The balance springs of a microphone arm hook onto posts that stand out from its sides. Each post is your part, held by an M4 screw through its middle. Its inner end sits on a flat steel face. On its outer end presses either a screw head 8 mm in diameter or a lock nut 7 mm across flats.

The spring is 10 mm outside, and its end hook has a clear inside diameter of 6.8 mm with wire up to 1.6 mm thick. It pulls across the post with up to 96 N, and swings round it as the arm moves. The coils must clear the flat face by at least 2 mm, and the hook must not wander along the post. Six to an arm, 300,000 a year.

A stepped sleeve does it. The body is 8 mm in diameter, too big for the 6.8 mm hook, and the last 2.5 mm is a neck of 5.4 mm on which the hook turns freely. The body's shoulder stops the hook on one side, the screw head or nut on the other. The 1.6 mm wire has 0.9 mm of play between them.

The collar is 9.5 mm long, so the neck's middle lies 8.25 mm from the flat face. A 10 mm spring then clears that face by 3.25 mm.

At the foot, 96 N × 8.25 mm bends the sleeve by 0.8 N m, only 17 MPa. Soft C10C steel is plenty.

With the step at one end there is no groove to turn. The collar is upset, hollowed and pierced to 4.2 mm on a cold header, which at 300,000 a year is far quicker than turning. Zinc plating finishes it.

The model, in CadQuery:

```python
"""Spring collar."""

import cadquery as cq

PIVOT_HOLE = 4.2
COLLAR_D, COLLAR_L, NECK_D, NECK_L = 8, 9.5, 5.4, 2.5

result = (
    cq.Workplane("XY")
    .circle(COLLAR_D / 2)
    .extrude(COLLAR_L - NECK_L)
    .faces(">Z")
    .workplane()
    .circle(NECK_D / 2)
    .extrude(NECK_L)
    .faces(">Z")
    .workplane()
    .hole(PIVOT_HOLE)
)
```
